Three identical free-running wheels carry a pool cleaning robot, so 90,000 are needed each year. Each turns on a fixed 5 mm stainless pin whose axis is 21 mm above the pool floor. The neighbours on either side, a bracket in front and a fork at the rear, leave 23.8 mm between their faces at the tightest, and the nearest part above is 22.5 mm from the axis. The wheel turns at about 60 rpm in chlorinated water with fine grit, without grease, and must roll with very little drag because only 1.9 N pushes the robot. Set down on land full of water, the robot can put 75 N on one wheel.

With so little thrust and no grease, the wheel needs a material that runs wet on stainless steel; acetal does, and needs no bush.

The wheel is 42 mm across and 20 mm wide at the rim. Its hub is 23.4 mm long, so the hub ends, not the rim, touch the neighbours, with at least 0.4 mm to spare. The bore is 5.24 mm in the middle and opens slightly toward both ends, which gives grit a way out and the mould its draft. Until it has worn in, it therefore bears on the pin only near its middle: over some 3 mm, 75 N makes 75 / (5 × 3) = 5 MPa on average, still far below the 60 MPa or so at which acetal yields.

A solid wheel would sink as it cools. A rim of about 2.5 mm therefore stands on a 2.4 mm web in the middle, with six 1.8 mm ribs on each side. The mould parts in the middle of the web, so both sides release alike.

The part in CadQuery (millimetres):

```python
"""Wheel. Axis z.."""

import cadquery as cq

WHEEL_R = 21
WHEEL_W = 20
AXLE_D = 5

HUB_HALF = 11.7

half, bore = WHEEL_W / 2, AXLE_D / 2 + 0.12
side = [
    (bore + 0.11, HUB_HALF),
    (4.8, HUB_HALF),
    (5.1, 1.2),
    (WHEEL_R - 2.8, 1.2),
    (WHEEL_R - 2.5, half),
    (WHEEL_R - 0.2, half),
]
rounded = (5.1, WHEEL_R - 2.8, WHEEL_R - 0.2)

wheel = (
    cq.Workplane("XZ")
    .polyline([(r, -z) for r, z in side] + [(WHEEL_R, 0)] + side[::-1] + [(bore, 0)])
    .close()
    .revolve(360, (0, 0, 0), (0, 1, 0))
    .edges("%CIRCLE")
    .filter(lambda e: any(abs(e.radius() - r) < 0.01 for r in rounded))
    .fillet(1)
)

# Spokes that narrow both ways from their parting.
spoke_in, spoke_out = 4, WHEEL_R - 2
spokes = (
    cq.Workplane("XY")
    .polarArray((spoke_in + spoke_out) / 2, 0, 360, 6)
    .rect(spoke_out - spoke_in, 1.8)
    .extrude(half - 2, both=True, taper=0.5)
)

result = wheel.union(spokes)
```
